Design the hollow shaft that joins motor, gear input and brake in a robot joint. Distances are in mm from its front end.

- Ball bearings, bore 25 (+0/−0.010), 7 wide: at 0 and at 70. Their inner rings mustn't creep.
- Gear input, bore 27: from 8 to 24, pushed on from the front against a stop.
- Lip seal for a 30 shaft: from 34 to 38.
- Motor rotor, bore 28, bonded: from 44.5 to 65, fitted from the rear.
- Brake stack between two DIN 471 25 x 1.2 rings: from 79.7 to 85.0. Its washers have holes 25.2 across with two flats 23.1 apart, and must turn with the shaft.
- Encoder ring, bore 25, pressed on: from 86.2 to 88.3.
- A tube 17 across runs through the shaft at another speed and mustn't touch it.

Torque reaches 2.3 N m at about 3,000 rpm. 10,500 a year.

Everything sits on one centre line, so the shaft is turned in one piece from hollow bar, and its journals and seal seat are ground. The largest diameter, 30 mm, lies in the middle, from 24 to 44.5. Its two shoulders stop the gear input from the front and the rotor from the rear, and the seal runs on it. From there the steps only get smaller toward both ends, so each part passes over the seats before its own, but for the rear bearing. From 70 to the rear end the shaft has one diameter, so that bearing is pressed along all 18.3 mm, and the edges of grooves and flats must be free of burrs.

The bearing seats are 25.01 mm, held to js5, which makes them 0.005 to 0.025 tight. The rotor seat is 27.96, with room for adhesive.

The 19 mm bore clears the inner tube by 1 mm all round. The weakest section is at the ring grooves and flats. Even taken as a tube only 23 mm across, 2.3 N m twists it at 2,300 / 1,280 = 1.8 MPa. 42CrMo4 is chosen for a harder surface under the seal's lip than mild steel gives. Quenched and tempered bar has only about 30 HRC, though. At 3,000 rpm the lip rubs at 3.14 x 0.030 x 50 = 4.7 m/s, and above 4 m/s the shaft should have 55 HRC, so the seal seat must be induction-hardened to that before it is ground.

Two flats, 23 apart, drive the washers. They run out at the rear end, so the washers slide straight on.

The model, in FreeCAD:

```python
"""Large motor axle. Its front end lies at z = -62, and z rises toward the rear: add 62 for the distance from the front end."""

import math
import FreeCAD as App
import Part
from FreeCAD import Vector


class LARGE:
    spline_face = -55
    teeth = 13
    stack = (-17.5, 3)
    bulkhead = 8
    deck = 16
    journal = 25
    bearing_w = 7
    clip_groove = 23.9
    clip_t = 1.2
    wave_seat = 27
    seal_seat = 30
    rotor_seat = 28
    axle_bore = 19
    axle_flats = 23
    disc = (41.6, 25.5, 0.5)
    disc_cone = 0.9
    discs = 3


EDGE = 0.4
FIT = 0.02
BEARING_PRESS = 0.005
STAR_Z = 2.5
STAR_T = 2
LINING_T = 0.8
MOTOR_RING_Z = 8.5
RING_T = 1.8


def disc_top(s):
    """The upper circlip presses the nested disc springs to a quarter of their cone. With 340 N and 80 N, and friction 0.2 on the two keyed bronze washers,
    the brake stars clamped between them slip at 2.3 (large) and 0.36 N m (small): 230 and 37 N m at the joint, over the drives' peaks and under the gears' momentary limits of 284 and 54."""
    return STAR_Z + STAR_T + LINING_T + s.discs * s.disc[2] + s.disc_cone / 4


def clip_heights(s):
    return s.deck + STAR_Z - LINING_T - s.clip_t, s.deck + disc_top(s)


def chamfered(corners):
    """A closed outline; a third figure at a corner is its chamfer."""
    points = []
    for before, corner, after in zip(corners[-1:] + corners[:-1], corners, corners[1:] + corners[:1]):
        for other in (before, after) if len(corner) > 2 else ():
            share = corner[2] / math.dist(corner[:2], other[:2])
            points.append(tuple(c + (o - c) * share for c, o in zip(corner[:2], other[:2])))
        points += [corner] if len(corner) == 2 else []
    return points


def half_section(corners):
    """The sketch of a turned piece, from (radius, z) corners."""
    points = [Vector(r, 0, z) for r, z in chamfered(corners)]
    return Part.Face(Part.makePolygon(points + points[:1]))


def band(r0, r1, z0, z1):
    return [(r0, z0), (r1, z0), (r1, z1), (r0, z1)]


def axle_section(s):
    journal, wave, seal, rotor = s.journal / 2 + BEARING_PRESS, s.wave_seat / 2 + 0.015, s.seal_seat / 2, s.rotor_seat / 2 - FIT
    start, shoulder, end = s.spline_face - s.bearing_w, s.spline_face + s.teeth + 4, s.deck + MOTOR_RING_Z + RING_T
    return [(s.axle_bore / 2, start), (journal, start, EDGE), (journal, s.spline_face), (wave, s.spline_face, 0.2), (wave, shoulder), (seal, shoulder, EDGE), (seal, s.stack[0]),
            (rotor, s.stack[0]), (rotor, s.bulkhead, 0.3), (journal, s.bulkhead), (journal, end, 0.3), (s.axle_bore / 2, end)]


def clip_grooves(s):
    """DIN 471 grooves, from z to z; the spring pushes each ring against the outer flank."""
    low, high = clip_heights(s)
    return (low, low + s.clip_t + 0.1), (high - 0.1, high + s.clip_t)


def flats_start(s):
    return clip_heights(s)[0] + s.clip_t / 2


s = LARGE

part = half_section(axle_section(s)).revolve(Vector(0, 0, 0), Vector(0, 0, 1), 360)
for groove in clip_grooves(s):
    ring = half_section(band(s.clip_groove / 2, s.journal, *groove))
    part = part.cut(ring.revolve(Vector(0, 0, 0), Vector(0, 0, 1), 360))
for side in (1, -1):  # two flats drive the brake washers
    corner = Vector(side * (s.axle_flats / 2 + 2) - 2, -s.journal / 2, flats_start(s))
    part = part.cut(Part.makeBox(4, s.journal, s.journal, corner))

result = part.removeSplitter()
Part.show(result)
```
